Background: the second shaft in a racing truck's gearbox. A 21-tooth gear drives it, and a mitre gear on its inner end turns the drive through 90°. All positions are in mm from the truck's middle.

Requirements:
- Driving gear: module 1, 21 teeth, 6 wide from 22.5, hardened, 30 mm away
- Mitre gear: 8 mm bore from 8 to 17, held by a 2.5 mm cross pin at 13.8
- 688 bearing (8 × 16 × 5) at 17–22, inner ring 10.6 mm outside
- 695 bearing (5 × 13 × 4) at 29–33, inner ring 7.6 mm outside
- Room for the gear: 42.6 mm across
- Torque up to 2.2 N m in shocks; up to 4,200 rpm
- Runs in grease
- Ten a year

The centre distance gives 60 − 21 = 39 teeth. The gear is 41 mm across its tips and clears its chamber by 0.8 mm all round.

Gear and shaft are one piece of 16MnCr5. It is turned, drilled and hobbed soft, case hardened for the teeth, and then ground on the bearing seats. The pin hole has to come before hardening.

The inner end is 8 mm all the way from the mitre gear through the first bearing, so one ground diameter serves both. The pin carries 2,230 / 8 = 279 N at each side, or 57 MPa in shear. A 10 mm shoulder, 0.5 mm wide, rests on the 688's inner ring without touching its seal. At the other end a 7 mm step stops at 28.9 and leaves 0.1 mm of play before the 5 mm seat.

The model, in build123d:

```python
"""Layshaft."""

from math import acos, cos, pi, radians, sin, tan
from build123d import *

BOX_MODULE = 1
LAY_TEETH = 39
BOX_GEAR_Y = 22.5
BOX_GEAR_W = 6
MITRE_SCREW = 13.8
BACKLASH = 0.06
GEAR_ROOM_Y = 22
COVER_Y = 29
SHAFT_D = 5
HEAVY_D = 8
END_PLAY = 0.1
B695 = (5, 7.6, 13, 4)
SCREW_PIN_HOLE = 2.55
X = Vector(1, 0, 0)
Z = Vector(0, 0, 1)
DOWN = (Align.CENTER, Align.CENTER, Align.MAX)
CUT = Mode.SUBTRACT


def at(point, z=Z, x=None):
    return Plane(origin=point, x_dir=x, z_dir=z).location


def section(*corners):
    """The half section of a round piece from its corners (diameter, z); a third number chamfers that corner."""
    points, flat = [], [Vector(c[0] / 2, c[1]) for c in corners]
    for k, corner in enumerate(corners):
        sides = (flat[k - 1], flat[(k + 1) % len(flat)])
        points += [flat[k] + (side - flat[k]).normalized() * corner[2] for side in sides] if len(corner) > 2 else [flat[k]]
    with BuildSketch(Plane.XZ) as sketch:
        with BuildLine():
            Polyline(*points, close=True)
        make_face()
    return sketch.sketch


def hole(d, depth, mouth, out=Z):
    with Locations(at(mouth, out)):
        Cylinder(d / 2, depth, align=DOWN, mode=CUT)


def half_tooth(module, teeth, r, shift=0, play=BACKLASH):
    """Half the angle that a 20 degree involute tooth fills at radius r."""
    involute, pressure = lambda a: tan(a) - a, radians(20)
    base = module * teeth / 2 * cos(pressure)
    return (pi / 2 + 2 * shift * tan(pressure) - play / module) / teeth + involute(pressure) - involute(acos(min(base / r, 1)))


def spur_outline(module, teeth, z):
    """A spur gear at height z, with a tooth on +x."""
    pitch = module * teeth / 2
    root, tip = pitch - 1.25 * module, pitch + module
    low = max(pitch * cos(radians(20)), root + 0.3 * module)
    radii = (low, (low + tip) / 2, tip)
    foot = half_tooth(module, teeth, low) + 0.2 * module / root
    with BuildSketch(Plane.XY.offset(z)) as sketch:
        with BuildLine():
            for k in range(teeth):
                on = lambda r, a: (r * cos(a + 2 * pi * k / teeth), r * sin(a + 2 * pi * k / teeth))
                rise, fall = ([on(r, side * half_tooth(module, teeth, r)) for r in radii] for side in (-1, 1))
                ThreePointArc(*rise)
                ThreePointArc(rise[-1], on(tip, 0), fall[-1])
                ThreePointArc(*fall)
                Line(on(root, -foot), rise[0])
                Polyline(fall[0], on(root, foot), on(root, 2 * pi / teeth - foot))
        make_face()
    return sketch.sketch


GEAR_COLLAR = [(7, GEAR_ROOM_Y), (7, COVER_Y - END_PLAY), (SHAFT_D, COVER_Y - END_PLAY)]


def pin_hole(z, d=SCREW_PIN_HOLE):
    hole(d, HEAVY_D, (HEAVY_D / 2, 0, z), X)


MITRE_SEAT = 8  # where the mitre gear's bore begins

end = COVER_Y + B695[3]
with BuildPart() as shaft:
    revolve(section((0, MITRE_SEAT), (HEAVY_D, MITRE_SEAT, 0.3), (HEAVY_D, GEAR_ROOM_Y), (10, GEAR_ROOM_Y), (10, BOX_GEAR_Y), (7, BOX_GEAR_Y), *GEAR_COLLAR[1:], (SHAFT_D, end, 0.3), (0, end)))
    extrude(spur_outline(BOX_MODULE, LAY_TEETH, BOX_GEAR_Y), BOX_GEAR_W, dir=Z)
    pin_hole(MITRE_SCREW)

result = shaft.part
```
